The carriage of a welding gantry tows its cable chain by a level plate, and this part holds that plate up. One per carriage, twelve a year.

Heights count from the top of the carriage's shelf, lengths from the carriage's middle, along the travel. The shelf has a nose that spans 140 to 340 mm to the left. The support stands on it, on a line along the travel and 25 mm in from the nose's front edge. The tow plate's underside is 130 mm up, and over this line it spans 103 to 291 mm to the left. The chain is fixed 192 mm to the left, and 135 mm in front of the line.

Allow 200 N along the travel, either way, and 70 N down at the chain's end. The carriage reverses all day.

The main force runs along the travel, so a single upright plate set in that direction takes it on edge. I cut it from 12 mm S355 and weld it to shelf and tow plate.

The foot can't reach as far toward the carriage's middle as the head. The nose ends at 140 mm, so the foot runs from 155 to 285 mm, with 15 mm left for the weld. The head runs from 110 to 285 mm, which supports nearly the whole width of the tow plate. The edge between them leans outward to join the two.

The offset is what needs checking, since the chain hangs 135 mm in front. 70 × 135 = 9,450 N mm on a section of 130 × 12² / 6 = 3,120 mm³ gives 3 MPa. Along the travel, 200 N at 130 mm up gives under 1 MPa in bending, and its twist 3 × 200 × 135 / (130 × 12²) = 4 MPa. Thinner would carry it; 12 mm is for stiffness and an easy weld.

CAD program (OpenSCAD, mm):

```openscad
// Tow post, drawn lying flat: x runs along the travel from the carriage's middle, minus to the left; y is the height above the shelf, and z the thickness.

$fn = 96;

SKIN = 12;
SHELF_Z = 3175;
SHELF_T = 12;
SHELF_TOP = SHELF_Z + SHELF_T;
TRAY_Z = 3040;
TRAY_T = 3;
CHAIN_H = 38;
CHAIN_R = 140;
TROUGH_FLOOR = 2;
CHAIN_Z = TRAY_Z + TRAY_T + TROUGH_FLOOR + 0.2 + CHAIN_H / 2;
TOW_TOP = CHAIN_Z + 2 * CHAIN_R - CHAIN_H / 2;
TOW_T = 8;

h = TOW_TOP - TOW_T - SHELF_TOP;

linear_extrude(height = SKIN)
    polygon([[-285, 0], [-155, 0], [-110, h], [-285, h]]);
```
